A 30 ml glue barrel stands upright on a dispensing head. A ring steadies it near the top; this part carries and centres its lower end, so that each new barrel puts the needle in the same spot.
- The barrel ends in a Luer collar, 10 mm across and 9 long. Above that it widens to 25.4 over a height of 10.
- Its axis is 14 mm in front of the flat face of a mounting bar.
- The bar is 18 wide there. Two M3 screws come through from behind, 9 apart, 6 above the bar's lower end.
- The needle must stick out freely below.
- An operator may push the barrel down with 50 N, and changes it without taking the holder apart.
- The barrel must not rattle or turn while the head moves.
- Quantity: 300 a year.

The cup is a block milled from 6061-T6 plate, 12 mm thick and as wide as the bar, with its front corners rounded. A 10.2 mm bore leaves the collar 0.1 mm all round. A 90 degree countersink, 14 mm across, leads the collar in, and the barrel's cone comes to rest at its foot. That sets the barrel's height, whatever the length of the collar.

An M3 thread runs from the front into the bore. A screw there pushes the collar to one side, which takes up the play and stops it turning.

The rear face has two M3 threads, 5 mm deep, at half the thickness. A push of 50 N, 14 mm out, tips the block about its lower edge, and each screw takes 50 x 14 / 6 / 2 = 58 N. At 12 mm thick the block holds the collar over its whole length and lets the needle out below.

CAD program (CadQuery, mm):

```python
"""Holder cup. The origin is on the barrel's axis, level with the bar's lower end; z points up, and the bar's flat face is at y = 14."""

import cadquery as cq

PITCH = {3: 0.5}  # ISO 261: coarse
BARREL_OUT = 14
CUP_W = 18
CUP_T = 12
CUP_BORE = 10.2
CUP_MOUTH = 14  # a countersink leads the Luer collar in, and the barrel's cone seats at its foot


def tapped(screw, thread):
    """A blind tapped hole along -y from the origin, drilled two pitches deeper than its thread; the thread stands at its major diameter."""
    d = screw - PITCH[screw]
    depth = thread + 2 * PITCH[screw]
    return (
        cq.Workplane("XY")
        .polyline([
            (0, 0),
            (screw / 2, 0),
            (screw / 2, -thread),
            (d / 2, -thread),
            (d / 2, -depth),
            (0, -depth - 0.3 * d),
        ])
        .close()
        .revolve(360, (0, 0), (0, 1))
    )


cup = (
    cq.Workplane("XY", origin=(0, -CUP_W / 2, 0))
    .box(CUP_W, CUP_W / 2 + BARREL_OUT, CUP_T, centered=(True, False, False))
    .edges("|Z").edges("<Y").fillet(CUP_W / 3)
)
cup = (
    cup.faces(">Z").workplane(origin=(0, 0, CUP_T))
    .cskHole(CUP_BORE, CUP_MOUTH, 90)
)

# Screws from the bar
for x in (-4.5, 4.5):
    cup = cup.cut(tapped(3, 5).translate((x, BARREL_OUT, CUP_T / 2)))

# Tapped through the front wall into the bore
cup = cup.cut(
    cq.Workplane("XZ", origin=(0, -CUP_W / 2, CUP_T / 2)).circle(3 / 2).extrude(-4.5)
)

result = cup
```
